The deck of a small self-balancing bicycle carries the steering servo, the handlebar post and the battery. Measure u rearward along the deck from the steering axis and y to the right: the servo's output is at u 0, its 22.8 x 12.4 mm case runs from u -6 to 16.8, and its ears take 2 mm screws at u -8.6 and 19.4. The post's tab is 4 x 8 mm at u -16 to -12; a seat upright at y -2 to 2 is slotted to accept the deck as far as u 45.5, and a side plate at y 11 to 15 as far as u 50, all 4 mm thick. A 14.4 mm battery, 50 mm long, lies along the left from u 21.5, with a 2.5 mm cable tie at u 42 that passes down the right face of the upright. The servo's stall torque is 0.14 N m; 200 decks are needed a year for indoor use.

I start from the servo, since it takes the steering load. Its ears rest on top of a 4 mm plywood plate, and the output end of its case sits in a 23.2 x 12.8 mm window, 0.2 mm clear all round. Two screws in 1.4 mm pilots, 28 mm apart, each carry 140/28 = 5 N at stall.

The plate is 30 mm wide, which leaves 8.6 mm of wood on each side of the window, and runs from u -20 to 69. The nose is rounded at 11 mm. The post stands in a closed mortise with 3.9 mm of wood ahead of it.

From the rear edge, one slot takes the seat upright and a notch in the right edge takes the side plate, so the deck slides onto both in one rearward push. Lead-ins of 0.5 mm help it start. A small opening beside the upright passes the battery's tie. Laser cutting makes all of this in one setting without a tool.

The part in CadQuery (millimetres):

```python
"""Deck."""

import cadquery as cq

PLY = 4  # set to the measured sheet: every slot follows it
PLAY = 0.1  # a side, in every slot and mortise
LEAD_IN = 0.5  # on the mouths of slots and the ends of tabs
SERVO_L, SERVO_W = 22.8, 12.4
SERVO_NOSE = 6  # from the output to the nearer end
SERVO_MID = SERVO_L / 2 - SERVO_NOSE
EAR_PITCH = 28
EAR_HIGH = 19.5
HORN_FACE = 32.5
WINDOW_PLAY = 0.2
EAR_HOLES = [SERVO_MID - EAR_PITCH / 2, SERVO_MID + EAR_PITCH / 2]
EAR_PILOT = 1.4
DECK_FRONT = -20
DECK_REAR = 69
DECK_HALF = 15
DECK_NOSE_R = 11
UPRIGHT_JOINT_U, MAIN_JOINT_U = 45.5, 50  # where the deck's halving joints end
POST_U = -16
POST_TAB = 8
MAIN_RIGHT = PLY / 2 + HORN_FACE - EAR_HIGH  # puts the rear wheel in the middle plane
MAIN_LEFT = MAIN_RIGHT - PLY
TIE_HOLE = (4, 3)
CELL_TIE_U = 42


def patch(x0, x1, y0, y1):
    """A block between limits, as thick as the sheet."""
    return (
        cq.Workplane("XY")
        .center((x0 + x1) / 2, (y0 + y1) / 2)
        .rect(x1 - x0, y1 - y0)
        .extrude(PLY)
    )


def mortise(x0, x1, y0, y1):
    """The room for a tab between these limits, with its play."""
    return patch(x0 - PLAY, x1 + PLAY, y0 - PLAY, y1 + PLAY)


window = (
    cq.Workplane("XY")
    .center(SERVO_MID, 0)
    .rect(SERVO_L + 2 * WINDOW_PLAY, SERVO_W + 2 * WINDOW_PLAY)
    .extrude(PLY)
)
ear_holes = (
    cq.Workplane("XY")
    .pushPoints([(u, 0) for u in EAR_HOLES])
    .circle(EAR_PILOT / 2)
    .extrude(PLY)
)

deck = (
    patch(DECK_FRONT, DECK_REAR, -DECK_HALF, DECK_HALF)
    .edges("|Z and <X").fillet(DECK_NOSE_R)
    .edges("|Z and >X").fillet(1)
    .cut(patch(MAIN_JOINT_U, DECK_REAR, MAIN_LEFT - PLAY, DECK_HALF))
    .cut(patch(UPRIGHT_JOINT_U, DECK_REAR, -PLY / 2 - PLAY, PLY / 2 + PLAY))
    .cut(patch(CELL_TIE_U - TIE_HOLE[0] / 2, UPRIGHT_JOINT_U + 2, PLY / 2 - PLAY, PLY / 2 + TIE_HOLE[1]))  # passes the cell's tie
    .cut(mortise(POST_U, POST_U + PLY, -POST_TAB / 2, POST_TAB / 2))
    .cut(window)
    .cut(ear_holes)
)

# the mouths of the joints at the rear end
mouths = cq.selectors.BoxSelector((DECK_REAR - 0.5, -PLY, 0), (DECK_REAR + 0.5, MAIN_LEFT, PLY))
result = deck.edges("|Z").edges(mouths).chamfer(LEAD_IN)
```
